- Holds the two starter batteries of a standby generator set, low in the skid beside the engine.
- Each battery is 330 × 172 × 220 mm, weighs 26 kg and has 5 mm rounded edges. They stand in line.
- Datum: middle of the surface on which they stand. Battery centres lie 185 mm either side of it, along the line.
- It hangs between two skid members whose facing walls are 1055 mm apart. These walls reach from 15 mm below the datum to 105 mm above.
- A clamp bar lies across the top of each battery. Two M8 bolts, 107.25 mm either side of the centre line, pull it down. Their nuts go on from below.
- Separate small stops hold the batteries' ends.
- The skid shakes while the engine runs. The batteries must not slide sideways.
- One a set, 400 a year.

Two batteries have to hang between members 1055 mm apart. If a flat 3 mm sheet, 181 mm wide, simply rested on its ends, it would see 255 N × 342.5 mm / 271.5 mm³ = 322 MPa, above the 235 MPa yield of S235. So the sheet is folded into a trough with 60 mm walls and outward lips. The same load then gives about 5 MPa.

The trough is 175 mm wide inside, which leaves 1.5 mm at each side of a battery. With only 0.25 mm, a battery might not go in at all: a 60 mm wall that leans in by 0.5° takes 0.5 mm, and the paint takes a little more. At 1.5 mm the walls still catch a battery, and its clamp bar holds it still between them. The 3 mm bends clear the batteries' rounded edges.

The lips do a second job. Each is 36 mm wide and has two 9 mm holes for the clamp bolts, with open space below for the nuts.

One laser-cut blank with four folds makes the whole tray. It is 1053 mm long, because the full 1055 mm would leave no room to lower it between the members once they are welded in place. The welds that join both ends to the members fill a gap of 1 mm each. The tray is painted afterwards.

The model, in CadQuery:

```python
"""Battery tray."""

import cadquery as cq

BEND = {3: 3}  # thickness: inside radius
CLEAR = {8: 9}
MEMBER_X = {"flywheel": 2085, "front": 3300}
MEMBER_W = 160
BATTERY = (330, 172, 220)
BATTERY_PITCH = 370
TRAY_H = 60
TRAY_T = 3
TRAY_LIP = 36
SIDE_PLAY = 1.5  # at each side of a battery, for walls that lean in and for paint
END_GAP = 1  # at each end, filled by the weld to the member
CLAMP_PITCH = 214.5

TRAY_L = MEMBER_X["front"] - MEMBER_X["flywheel"] - MEMBER_W - 2 * END_GAP
TRAY_HALF = BATTERY[1] / 2 + SIDE_PLAY

# Half of the folded section, from the middle of the floor out to the lip and back
inside = [(TRAY_HALF, 0), (TRAY_HALF, TRAY_H), (TRAY_HALF + TRAY_LIP, TRAY_H)]
outside = [
    (TRAY_HALF + TRAY_LIP, TRAY_H - TRAY_T),
    (TRAY_HALF + TRAY_T, TRAY_H - TRAY_T),
    (TRAY_HALF + TRAY_T, -TRAY_T),
]
half = inside + outside
section = half + [(-y, z) for y, z in reversed(half)]


def at_bend(edge):
    """Whether an edge lies at a bend, not at the free end of a lip."""
    return abs(edge.Center().y) < TRAY_HALF + TRAY_LIP / 2


def in_skin(edge):
    """Whether an edge lies on the top of the lips or the underside of the floor."""
    z = edge.Center().z
    return z < -TRAY_T / 2 or z > TRAY_H - TRAY_T / 2


tray = cq.Workplane("YZ").polyline(section).close().extrude(TRAY_L / 2, both=True)

# Inside and outside radii of the bends
tray = tray.edges("|X").filter(lambda e: at_bend(e) and not in_skin(e)).fillet(BEND[TRAY_T])
tray = tray.edges("|X").filter(lambda e: at_bend(e) and in_skin(e)).fillet(BEND[TRAY_T] + TRAY_T)

# Clamp bolt holes through the lips
clamp_holes = (
    cq.Workplane("XY", origin=(0, 0, TRAY_H))
    .rarray(BATTERY_PITCH, CLAMP_PITCH, 2, 2)
    .circle(CLEAR[8] / 2)
    .extrude(-TRAY_T)
)

result = tray.cut(clamp_holes)
```
